A quadcopter lands on four of these, one under each motor; 400,000 a year. Distances are outward from the motor's axis, heights from the ground. The motor, 8.5 mm across, ends at 9.2 and must not slip down out of its socket. Its two leads loop down to about 6 and go up beside it, on the side away from the pod. Above, a round pod of 29.4 mm, centred at 14, has its open underside at 20 and needs closing. So does a notch in its wall at the outer tip, 15.3 mm wide and reaching up to 25. The motor's socket ends at 20 as well, in a rim 10.8 mm across inside and about 13 outside. The pod offers two screw bosses, 10 mm either side of its centre, with faces at 22.5 for 1.7 mm screws. A 3 mm lamp at 23 shines down, its flange's lower face at 20.6. Cooling air comes down past the motor and has to get out. The worst landing is 30 N upward on the motor's axis. Grass and paving, dry.

The 30 N arrives under the motor while the screws sit 14 mm further out, so the foot is a tube with a wedge. The tube, 13.4 mm across at the top, surrounds the motor, stands on the ground and bears against the socket's rim, which takes the landing; the two screws, on one line, could not. The wedge climbs at about 45° from it to the pod's outer rim and joins tube and flange into one stiff shell with 1 mm walls.

Two ribs inside the tube end at 9.0, 0.2 mm below the motor, and stop it from working down. Air leaves by two 2 mm slits on each side and a 5 mm hole in the sole. The slits run up to the open rim, so the mould's core forms them without slides.

A 1 mm flange covers the pod's underside, with two screw seats in it, and a lip fills the notch. Cut off straight across, 5.4 mm out from the motor's axis to clear the slits, the flange would leave a three-cornered gap of about 3.4 by 4.4 mm on each side of the tube, open to grass and grit. So it runs on into both corners, as near as 7.3 mm to the foot's centre line, which still clears the cores of the slits by 0.2 mm. A slot of about 1.1 mm stays open beside the tube, narrower than the slits themselves. A tube through the wedge supports the lamp's flange and lets its light out. ABS is tough enough for this and moulds glossy.

CAD program (FreeCAD, mm):

```python
"""Foot. x runs outward from the hinge of the arm that carries the pod, so the motor's axis is at x = 28.5; z is the height from the ground."""

import math

import FreeCAD as App
import Part
from FreeCAD import Vector

RIB = 1.1  # at the root
DRAFT = 1
RIB_DRAFT = 0.7
SCREW_HEAD_D = 3.2
CLEAR_D = 1.9
WELL_D = 4.1
ARM_L = 42.5  # hinge to the pod's centre
ARM_Z = 20
ARM_WALL = 1.1
POD_D = 29.4
LOBE_D = 13.4
POD_DECK_Z = 29.2
LIP_W, LIP_TOP_Z = 15, 25
FOOT_SCREW_Y, FOOT_SCREW_Z, FOOT_BOSS_Z = 10, 21.4, 22.5
AIR_HOLE_D = 4
SLITS_X, SLIT_W, SLIT_Z = (-1.8, 3.4), 2, 11  # cooling slits in both sides of the foot, from the motor's axis
WEDGE_ROWS = [(1.6, ARM_L - 9.1, 4.9), (ARM_Z, ARM_L + 7.1, 7.2)]  # z, centre and radius of the wedge's round outer end
WEDGE_SIDE, FOOT_WALL = 5.8, 1  # half the wedge's width at the motor
LAMP_D = 3
FOOT_LAMP_X = ARM_L + 9
FOOT_LAMP_Z = 21.6
MODULE = 0.4
GEAR_TEETH = 60
PINION_TEETH = 10
MOTOR_X = ARM_L - MODULE * (GEAR_TEETH + PINION_TEETH) / 2
MOTOR_D = 8.5
MOTOR_L = 20


def lean(height, draft=DRAFT):
    return height * math.tan(math.radians(draft))


def boss(x, y, d, z0, z1, draft=RIB_DRAFT):
    """A round boss or cored hole, d across at z0, narrowing toward z1."""
    height, base, direction = abs(z1 - z0), Vector(x, y, z0), Vector(0, 0, z1 - z0)
    if draft:
        return Part.makeCone(d / 2, d / 2 - lean(height, draft), height, base, direction)
    return Part.makeCylinder(d / 2, height, base, direction)


def bore(x, y, d, z0, z1, lead_in=0, draft=0):
    """A hole from its mouth at z0 to z1."""
    hole = boss(x, y, d, z0, z1, draft)
    if lead_in:
        hole = hole.fuse(boss(x, y, d + 2 * lead_in, z0, z0 + math.copysign(1.5 * lead_in, z1 - z0), 45))
    return hole


def rib(x, y, width, length, z0, z1, draft=RIB_DRAFT):
    """A rib, or a notch, of that size at z0, narrowing toward z1."""
    height = abs(z1 - z0)
    inset = lean(height, draft)
    w, l = width / 2, length / 2
    # a wedge narrows along y, so it is then turned to stand along z
    solid = Part.makeWedge(-w, 0, -l, -l + inset, -w + inset, w, height, l, l - inset, w - inset)
    solid.rotate(Vector(0, 0, 0), Vector(1, 0, 0), 90 if z1 > z0 else -90)
    solid.translate(Vector(x, y, z0))
    return solid


def wedge_outline(z, x, radius, side):
    sides = Part.makePolygon([Vector(x, radius, z), Vector(MOTOR_X, side, z), Vector(MOTOR_X, -side, z), Vector(x, -radius, z)])
    end = Part.Arc(Vector(x, -radius, z), Vector(x + radius, 0, z), Vector(x, radius, z)).toShape()
    return Part.Wire(sides.Edges + [end])


def foot_form(wall=0):
    """The motor's tube and the wedge, or with a wall the room inside them."""
    (z0, x0, r0), (z1, x1, r1) = WEDGE_ROWS
    up, side = wall / (z1 - z0), WEDGE_SIDE - wall
    tube = boss(MOTOR_X, 0, LOBE_D - 2 * wall, ARM_Z, wall)
    tube = tube.makeFillet(2.4 - wall, [e for e in tube.Edges if abs(e.CenterOfMass.z - wall) < 0.01])
    wedge = Part.makeLoft([
        wedge_outline(z0 + wall, x0 + up * (x1 - x0) - 0.45 * wall, r0 + up * (r1 - r0) - wall, side - 1),
        wedge_outline(z1, x1 - 0.45 * wall, r1 - wall, side),
    ], True, True)
    return tube.fuse(wedge).removeSplitter()


def foot_slits():
    """The motor's cooling slits, open to the foot's rim."""
    return [
        rib(MOTOR_X + x, side * (LOBE_D / 2 - 1.3), SLIT_W + 0.1, 3.4, ARM_Z + FOOT_WALL + 1, SLIT_Z)
        for side in (1, -1)
        for x in SLITS_X
    ]


def make_foot():
    (z0, *_), (z1, x1, r1) = WEDGE_ROWS
    shell = foot_form().cut(foot_form(FOOT_WALL))
    mid_wall = foot_form(FOOT_WALL / 2)

    # the lamp's tube stands on the wedge's wall and rises a little above its rim
    lamp_room = mid_wall.fuse(Part.makeCylinder(LAMP_D, FOOT_LAMP_Z - z1, Vector(FOOT_LAMP_X, 0, z1)))
    lamp_tube = boss(FOOT_LAMP_X, 0, LAMP_D + 2.4, z0, FOOT_LAMP_Z - 1).common(lamp_room)

    # keep the motor up in its socket
    motor_rests = [
        rib(MOTOR_X, side * (MOTOR_D / 2 + 0.7), RIB + 0.2, 3, 0, POD_DECK_Z - MOTOR_L - 0.2).common(mid_wall)
        for side in (1, -1)
    ]

    # the lip that shows at the pod's tip
    lip = boss(ARM_L, 0, POD_D + 0.5, ARM_Z, LIP_TOP_Z, DRAFT)
    lip = lip.makeFillet(0.8, [e for e in lip.Edges if abs(e.CenterOfMass.z - LIP_TOP_Z) < 0.01])
    lip = lip.cut(bore(ARM_L, 0, POD_D - 2, LIP_TOP_Z, ARM_Z + FOOT_WALL, draft=DRAFT))
    lip = lip.common(rib(ARM_L + POD_D / 2 - 2, 0, 8, LIP_W, ARM_Z, LIP_TOP_Z + 1))

    # flange that closes the pod
    flange = Part.makeCylinder(POD_D / 2 - ARM_WALL - 0.1, FOOT_WALL, Vector(ARM_L, 0, ARM_Z))
    flange = flange.cut(Part.makeCylinder(LOBE_D / 2 + 0.1, FOOT_WALL, Vector(MOTOR_X, 0, ARM_Z)))
    length, width = 2 * (SLITS_X[-1] + SLIT_W), LOBE_D + 1.2
    # clears the slits' cores; the flange fills the corners beside it
    flange = flange.cut(Part.makeBox(length, width, FOOT_WALL, Vector(MOTOR_X - length / 2, -width / 2, ARM_Z)))

    foot = lip.fuse(flange).removeSplitter()
    opening = Part.Face(wedge_outline(z1, x1 - 0.45 * FOOT_WALL, r1 - FOOT_WALL, WEDGE_SIDE - FOOT_WALL))
    foot = foot.cut(opening.extrude(Vector(0, 0, FOOT_WALL)))
    foot = foot.fuse(shell).removeSplitter()
    foot = foot.multiFuse([lamp_tube] + motor_rests).removeSplitter()
    for slit in foot_slits():
        foot = foot.cut(slit)

    # the lamp shines down through this
    foot = foot.cut(bore(FOOT_LAMP_X, 0, LAMP_D + 0.3, FOOT_LAMP_Z - 1, z0, 0.15))

    for y in (FOOT_SCREW_Y, -FOOT_SCREW_Y):
        foot = foot.fuse(boss(ARM_L, y, WELL_D + 1.7, ARM_Z + FOOT_WALL, FOOT_BOSS_Z))
        foot = foot.cut(bore(ARM_L, y, SCREW_HEAD_D + 0.5, ARM_Z, FOOT_SCREW_Z))
        foot = foot.cut(bore(ARM_L, y, CLEAR_D, ARM_Z, FOOT_BOSS_Z))

    # the motor's cooling air leaves here
    foot = foot.cut(bore(MOTOR_X, 0, AIR_HOLE_D + 1, 0, FOOT_WALL))
    return foot.removeSplitter()


result = make_foot()
Part.show(result)
```
